The control box of an outdoor robot has an open face with two removable panels. This one carries the charging inlet, a data socket and a reset switch. Positions are (across, up) from the middle of its place, in mm.

- Fittings: M32 inlet at (5.5, -137.25), M20 socket at (-190.5, -129.25), M12 switch at (185.5, -129.25), each held by a nut behind.
- The frame behind has a window 441 wide and 325.5 high, and M5 threads at x = ±231.5 and ±77.2, y = ±173, and at x = ±231.5, y = 0.
- A foam seal lies between, kept at 2 mm by a spacer on every screw.
- Room: the other panel begins at x = -245.5; the frame ends at x = 243.5 and y = ±186.75.
- It must keep out rain, and come off for service.
- 25 a year.

This is a flat cover with holes, so it is laser-cut from 1.5 mm DC01 sheet and powder-coated. It needs no folds: ten screws hold it to a stiff frame, and the spacers stop them from bowing the sheet into the foam.

I make it 483 × 364 mm. That overlaps the window by about 20 mm all round, enough for seal and screws, and leaves 4 mm to the other panel and 2 mm or more to the frame's edges, so that either panel comes off alone. The corners have a radius of 5 mm.

The screw holes are 5.5 mm. The fittings get 32.5, 20.5 and 13 mm. All three sit low, close to the frame, where the sheet gives least when a plug is pushed in. The inlet's nut still clears the window's lower edge by at least 3 mm.

CAD program (build123d, mm):

```python
"""Socket panel, as seen from inside the box.

The middle of its place is at x = 108.5, y = 1125.25, and z = 0 is its outer face."""

from build123d import *

TUBE = 50.8
BAR_H = 76.2
CLEARANCE = 810
BAR_TOP = CLEARANCE + BAR_H
FRAME_TOP = BAR_TOP + TUBE
SHEET = 1.5
FLOOR_Z = FRAME_TOP + SHEET
BOX_Y = 352
BOX_TOP = 1312
BOX_SEAM_Y = -135
PANEL_Z, PANEL_H = (FLOOR_Z + BOX_TOP) / 2, 364
PANELS = ((BOX_SEAM_Y + 2, BOX_Y - 2), (2 - BOX_Y, BOX_SEAM_Y - 2))  # from x, to x; this panel is the first
PANEL_SCREWS = [[(a + 10 + n * (b - a - 20) / gaps, PANEL_Z + k * (PANEL_H / 2 - 9)) for n in range(gaps + 1) for k in (-1, 0, 1) if k or n in (0, gaps)]
                for (a, b), gaps in zip(PANELS, (3, 1))]
INLET_AT = (114, 988)
DATA_AT = (-82, 996)
TOGGLE_AT = (294, 996)
CLEAR = {3: 3.4, 4: 4.5, 5: 5.5, 6: 6.6, 8: 9, 10: 11, 12: 13, 14: 15, 16: 17, 20: 20.5, 32: 32.5}
STANDING = (Align.CENTER, Align.CENTER, Align.MIN)
CUT = Mode.SUBTRACT


def disc(d, z0, z1, mode=Mode.ADD):
    with Locations((0, 0, z0)):
        Cylinder(d / 2, z1 - z0, align=STANDING, mode=mode)


def drill(d, places, depth):
    """Holes that go in at each place, against its z."""
    with Locations(*places):
        disc(d, -depth, 0, CUT)


def rounded(w, h, radius, plane=Plane.XY, at=(0, 0)):
    with BuildSketch(plane) as sketch, Locations(at):
        RectangleRounded(w, h, radius)
    return sketch.sketch


k = 0
fittings = [(32, INLET_AT), (20, DATA_AT), (12, TOGGLE_AT)]

a, b = PANELS[k]
with BuildPart() as panel:
    extrude(rounded(b - a, PANEL_H, 5, at=((a + b) / 2, PANEL_Z)), SHEET)
    drill(CLEAR[5], [Pos(*at, SHEET) for at in PANEL_SCREWS[k]], SHEET)
    for thread, at in fittings:
        drill(CLEAR[thread], [Pos(*at, SHEET)], SHEET)

result = panel.part
```
